Background: this layer parts the motor from the gears in a small servo, 30,000 a year. Sizes in mm; x from the body's centre, z up from the case joint below.

- Body 23 x 12; cover joint at z 4.3; four 1.2 screws at x ±10.2, y ±4.7.
- Cover above: walls 0.9, corner posts reaching 2.75 in from the outer faces. Middle case below: bay with 1 mm side walls, x −0.9 to 7.5. Key the deck into both.
- Motor, x −5.4: can Ø10 to z 2.6, nose Ø3 to 3.2, pinion Ø2.56 to 4.6. Centre it by the nose.
- Middle pin, x −0.2: bush Ø3 x 1.1, top at 3.8; wheels Ø8.64 at z 3.9 to 4.5 and Ø9.24 at 7.05 to 8.25.
- Rear pin Ø1.19, x −5.9, ends at 5.25; its gear starts at 6.1.
- Output, x 5.8: bush Ø4 x 2.7 from z 0, stem Ø2.5, wheel underside at 8.5. Catch its downward thrust.
- Output lug, 1.2 wide, radius 2.7 to 4.5, down to z 6.9, toward +x at mid travel: stop it at ±90° against 0.255 N m.
- Potentiometer screws, 1.2, from below at x 5.8, y ±3.7.

So many seats at different heights in one piece call for a moulding, and PA6-GF30 is stiff enough to hold the gear centres.

The 0.8 mm floor starts at z 2.7, just 0.1 mm above the motor can. A 3.02 mm hole centres the nose. The rear pin stands almost over the motor shaft, so a hood bridges the pinion and holds the pin in its roof. The hood is cut away on one side, where the first wheel meshes.

Under the output wheel a U-shaped land ends at z 8.4 and takes thrust after 0.1 mm. It is open toward the middle pin, where the large wheel passes.

The two stop blocks have their faces 0.6 mm off the output axis, so the 1.2 mm lug lands flat at 90 degrees. At a radius of 3.6 mm the stop force is 71 N, about 30 MPa on the contact. Ribs tie the blocks toward the corners and end at z 6.5, below the lug's path. A bar across the underside ties the output bush's boss to both side walls.

The part in build123d (millimetres):

```python
"""Gear deck."""

import math
from build123d import *

BODY_L, BODY_W, CORNER_R = 23, 12, 1
CAP_H, CASE_H, DECK_H = 3, 9.5, 4.3
Z_CASE = CAP_H
Z_DECK = Z_CASE + CASE_H
WALL, FLOOR = 0.9, 0.8
DRAFT = 0.6  # of the moulded walls
FIT = 0.05  # play a side at lips and lugs
LEAD_IN = 0.2
ROOT_R = 0.25  # where a wall meets its floor
SCREW_INSET = 1.3
SCREW_X, SCREW_Y = BODY_L / 2 - SCREW_INSET, BODY_W / 2 - SCREW_INSET
SCREW_GUIDE_D = 1.3
SCREW_PILOT_D = 1.0
POST, POST_R, ROOM_R = 2.75, 1.2, 0.4  # corner post round each screw
LUG_X, LUG_L, LUG_T, LUG_H = 3.2, 2.4, 0.8, 0.7  # lugs that enter the middle case
FINE, COARSE = 0.2, 0.3
MOTOR_PINION, WHEEL_1 = (FINE, 10, 0.4, 0.01), (FINE, 42, -0.4, 0.03)
PINION_2, WHEEL_3 = (FINE, 12, 0.4, 0.01), (FINE, 45, -0.4, 0.01)
PINION_3, OUTPUT_WHEEL = (COARSE, 11, 0.35, 0.01), (COARSE, 29, -0.35, 0.01)


def centres(pinion, wheel):
    return pinion[0] * (pinion[1] + wheel[1]) / 2


def tip_d(gear):
    module, teeth, shift, _ = gear
    return module * (teeth + 2 + 2 * shift)


OUTPUT_X = 5.8
MIDDLE_X = OUTPUT_X - centres(PINION_3, OUTPUT_WHEEL)
REAR_X = MIDDLE_X - centres(PINION_2, WHEEL_3)
MOTOR_X = MIDDLE_X - centres(MOTOR_PINION, WHEEL_1)
PIN_SEAT_D = 1.2
PIN_BUSH_D, PIN_BUSH_L, PIN_LEAD_IN = 3, 1.1, 0.15  # brass bushes at both ends of the middle pin
BUSH_GRIP = 0.04  # interference of each bush in its moulded seat
END_PLAY = 0.1
GEAR_GAP = 0.15
GEAR_CHAMFER = 0.1
FILM_T = 0.1
MOTOR_D = 10
MOTOR_L = 12
Z_MOTOR = Z_CASE + FILM_T
MOTOR_NOSE_D = 3
NOSE_PLAY = 0.02
Z_FLOOR = Z_MOTOR + MOTOR_L + END_PLAY
MIDDLE_BOSS_D = 4.6
REAR_SEAT = 1
Z_HOOD_ROOM, Z_HOOD = 17.25, 18.55
THRUST_D, THRUST_H = 2.2, 0.1  # land under the second gear
HOOD_D = 4.7  # bridges the motor pinion and steadies the rear pin
PEDESTAL_D, LAND_D, LAND_H = 5, 4.4, 0.2  # U-shaped land that takes the output's downward thrust, clear of the stem
STOP_BLOCK_L, STOP_BLOCK_SPAN = 2.6, 9.8  # the two blocks that the stop lug meets
BRACE_L, BRACE_W, Z_BRACE = 5, 1.2, 19  # ribs that tie them to the corner posts, under the lug's way
LIP_H, LIP_BREAK = 0.7, 4.6
WEB_W, WEB_H = 4, 0.8  # under the middle pin's bush
BUSH_BOSS_D, BRIDGE_W = 5.8, 2.6  # boss of the output bush, and the bar that ties it to both walls
Z_MIDDLE_BOSS = Z_FLOOR + PIN_BUSH_L
Z_OUTPUT = 21
BUSH_D = 4
BUSH_L = Z_FLOOR - Z_DECK
STEM_D = 2.5
STOP_W = 1.2
TAB_DRAFT = 3
CASE_WALL = 1
SEAT_D = MOTOR_D + 0.1  # motor's bore in the middle case; the web is cut back to it
POT_EAR_Y = 3.7
POT_PILOT_DEPTH = 3
BOTTOM = (Align.CENTER, Align.CENTER, Align.MIN)
TOP = (Align.CENTER, Align.CENTER, Align.MAX)


def drafted(plan, height, angle=DRAFT, mode=Mode.ADD):
    """Extrudes a level sketch up or down, its walls leaning in by the angle (out, if it is negative)."""
    way = Vector(0, 0, math.copysign(1, height))
    prisms = []
    for face in plan.faces():
        prism = Solid.extrude(face, way * abs(height))
        walls = [f for f in prism.faces() if abs(f.normal_at().Z) < 0.5]
        prisms.append(prism.draft(walls, Plane(face.center(), z_dir=way), angle))
    return add(prisms, mode=mode)


def pocket(plan, depth):
    """Cuts a drafted room up or down from a level sketch, rounded where its walls meet its floor."""
    with BuildPart(mode=Mode.PRIVATE) as hollow:
        drafted(plan, depth)
        fillet(hollow.edges().group_by(Axis.Z)[-1 if depth > 0 else 0], ROOT_R)
    add(hollow.part, mode=Mode.SUBTRACT)


def seat(x, z, d, depth, lead_in):
    """Cuts a round seat on the centre plane, up or down from its chamfered mouth at z."""
    with BuildPart(mode=Mode.PRIVATE) as hollow:
        with Locations(Plane((x, 0, z), z_dir=(0, 0, depth))):
            Cylinder(d / 2, abs(depth), align=BOTTOM)
            Cone(d / 2 + lead_in, d / 2, lead_in, align=BOTTOM)
    add(hollow.part, mode=Mode.SUBTRACT)


def disc(x, z, d):
    """A level circle on the centre plane."""
    with BuildSketch(Plane.XY.offset(z), mode=Mode.PRIVATE) as plan:
        with Locations((x, 0)):
            Circle(d / 2)
    return plan.sketch


def outline():
    with BuildSketch(mode=Mode.PRIVATE) as plan:
        RectangleRounded(BODY_L, BODY_W, CORNER_R)
    return plan.sketch


def room(wall=WALL, post=POST, radius=ROOM_R, front=None):
    """The inside of a case layer: the body less its walls and four corner posts; front is the length of those at the +x end, if it differs."""
    with BuildSketch(mode=Mode.PRIVATE) as plan:
        Rectangle(BODY_L - 2 * wall, BODY_W - 2 * wall)
        for end, length in ((-1, post), (1, front or post)):
            with Locations((end * BODY_L / 2, -BODY_W / 2), (end * BODY_L / 2, BODY_W / 2)):
                RectangleRounded(2 * length, 2 * post, POST_R, mode=Mode.SUBTRACT)
        fillet([corner for axis in (Axis.X, Axis.Y) for side in (0, -1) for corner in plan.vertices().group_by(axis)[side]], radius)
    return plan.sketch


def screw_holes(d):
    with BuildSketch(mode=Mode.PRIVATE) as holes:
        with GridLocations(2 * SCREW_X, 2 * SCREW_Y, 2, 2):
            Circle(d / 2)
    return holes.sketch


def lugs():
    """A pair of lugs whose outer faces fit the middle case's bay."""
    with BuildSketch(mode=Mode.PRIVATE) as pair:
        with Locations((LUG_X, 0)):
            with GridLocations(0, BODY_W - 2 * (CASE_WALL + FIT) - LUG_T, 1, 2):
                Rectangle(LUG_L, LUG_T)
    return pair.sketch


def deck_tray():
    """The shallow tray on top of the deck, opened out round wheel 1."""
    with BuildSketch(mode=Mode.PRIVATE) as plan:
        add(room(WALL + FIT + LUG_T, POST + FIT + LUG_T))
        with Locations((MIDDLE_X, 0)):
            Rectangle(LIP_BREAK, BODY_W - 2 * WALL)
    return plan.sketch


under = Z_FLOOR - Z_DECK
floor = under + FLOOR
pedestal = Z_OUTPUT - END_PLAY - Z_DECK
hood = Z_HOOD - Z_DECK
stem_way = STEM_D + 2 * GEAR_GAP
with BuildPart() as deck:
    drafted(outline(), DECK_H)
    # Lip that enters the cover, round the gear tray
    drafted(Pos(0, 0, DECK_H) * room(WALL + FIT, POST + FIT), LIP_H, TAB_DRAFT)
    extrude(Pos(0, 0, floor) * deck_tray(), amount=DECK_H, mode=Mode.SUBTRACT)
    # Hood over the motor pinion, cut back for wheel 1
    with BuildPart():
        drafted(disc(MOTOR_X, floor, HOOD_D), hood - THRUST_H - floor)
        with Locations((REAR_X, 0, hood)):
            Cylinder(THRUST_D / 2, THRUST_H, align=TOP)
        drafted(disc(MIDDLE_X, floor, tip_d(WHEEL_1) + 2 * GEAR_GAP), pedestal, -DRAFT, mode=Mode.SUBTRACT)
    # Thrust pedestal and stop blocks under the output wheel, cut back for wheel 3 and the stem
    with BuildPart():
        with BuildSketch(Plane.XY.offset(floor), mode=Mode.PRIVATE) as plan:
            with Locations((OUTPUT_X, 0)):
                Circle(PEDESTAL_D / 2)
            with Locations((OUTPUT_X - STOP_W / 2, 0)):
                Rectangle(STOP_BLOCK_L, STOP_BLOCK_SPAN, align=(Align.MAX, Align.CENTER))
            fillet(plan.vertices().group_by(Axis.X)[0], ROOT_R)
        drafted(plan.sketch, pedestal - LAND_H - floor)
        with BuildSketch(Plane.XY.offset(floor), mode=Mode.PRIVATE) as plan:
            with Locations((OUTPUT_X, 0)):
                with GridLocations(0, STOP_BLOCK_SPAN - BRACE_W, 1, 2):
                    Rectangle(BRACE_L, BRACE_W)
        drafted(plan.sketch, Z_BRACE - Z_DECK - floor)
        with Locations((OUTPUT_X, 0, pedestal)):
            Cylinder(LAND_D / 2, LAND_H, align=TOP)
        drafted(disc(MIDDLE_X, floor, tip_d(WHEEL_3) + 2 * GEAR_GAP), pedestal, -DRAFT, mode=Mode.SUBTRACT)
        with BuildSketch(Plane.XY.offset(floor), mode=Mode.PRIVATE) as plan:
            with Locations((OUTPUT_X - PEDESTAL_D / 2, 0)):
                SlotCenterToCenter(PEDESTAL_D, stem_way + 2 * FIT)
        drafted(plan.sketch, pedestal, -DRAFT, mode=Mode.SUBTRACT)
    with Locations((MIDDLE_X, 0, floor)):
        Cylinder(MIDDLE_BOSS_D / 2, Z_MIDDLE_BOSS - Z_DECK - floor, align=BOTTOM)
    # Underside: room for the motor, the output bush's boss with its bridge, a web under the middle pin, lugs for the middle case
    pocket(room(), under)
    with BuildSketch():
        with Locations((OUTPUT_X, 0)):
            Circle(BUSH_BOSS_D / 2)
            Rectangle(BRIDGE_W, BODY_W - WALL)
            Rectangle(BODY_L / 2 - OUTPUT_X - WALL / 2, FLOOR, align=(Align.MIN, Align.CENTER))
        with Locations((LUG_X - LUG_L / 2, 0)):
            with GridLocations(0, BODY_W - 2 * (CASE_WALL + FIT + LUG_T) + CASE_WALL, 1, 2):
                Rectangle(OUTPUT_X - LUG_X + LUG_L / 2, CASE_WALL, align=(Align.MIN, Align.CENTER))
    extrude(amount=under)
    with BuildSketch(Plane.XY.offset(under)):
        with Locations((MOTOR_X, 0)):
            Rectangle(OUTPUT_X - MOTOR_X, WEB_W, align=(Align.MIN, Align.CENTER))
            Circle(SEAT_D / 2, mode=Mode.SUBTRACT)
    extrude(amount=-WEB_H)
    drafted(lugs(), -LUG_H, TAB_DRAFT)
    # Bores: motor nose and pinion, output bush and stem, the two pins' seats
    seat(MOTOR_X, under, MOTOR_NOSE_D + NOSE_PLAY, Z_HOOD_ROOM - Z_FLOOR, PIN_LEAD_IN)
    seat(OUTPUT_X, 0, BUSH_D - BUSH_GRIP, BUSH_L, LEAD_IN)
    with Locations((OUTPUT_X, 0, under)):
        Cylinder(stem_way / 2, FLOOR, align=BOTTOM, mode=Mode.SUBTRACT)
    seat(MIDDLE_X, Z_MIDDLE_BOSS - Z_DECK, PIN_BUSH_D - BUSH_GRIP, -PIN_BUSH_L, GEAR_CHAMFER)
    seat(REAR_X, hood, PIN_SEAT_D, -REAR_SEAT, PIN_LEAD_IN)
    # Pilot holes for the potentiometer's screws, guide holes for the case screws
    with Locations((OUTPUT_X, -POT_EAR_Y), (OUTPUT_X, POT_EAR_Y)):
        Cylinder(SCREW_PILOT_D / 2, POT_PILOT_DEPTH, align=BOTTOM, mode=Mode.SUBTRACT)
        Cone(SCREW_PILOT_D / 2 + PIN_LEAD_IN, SCREW_PILOT_D / 2, PIN_LEAD_IN, align=BOTTOM, mode=Mode.SUBTRACT)
    drafted(screw_holes(SCREW_GUIDE_D), DECK_H, -DRAFT / 2, mode=Mode.SUBTRACT)

result = deck.part
```
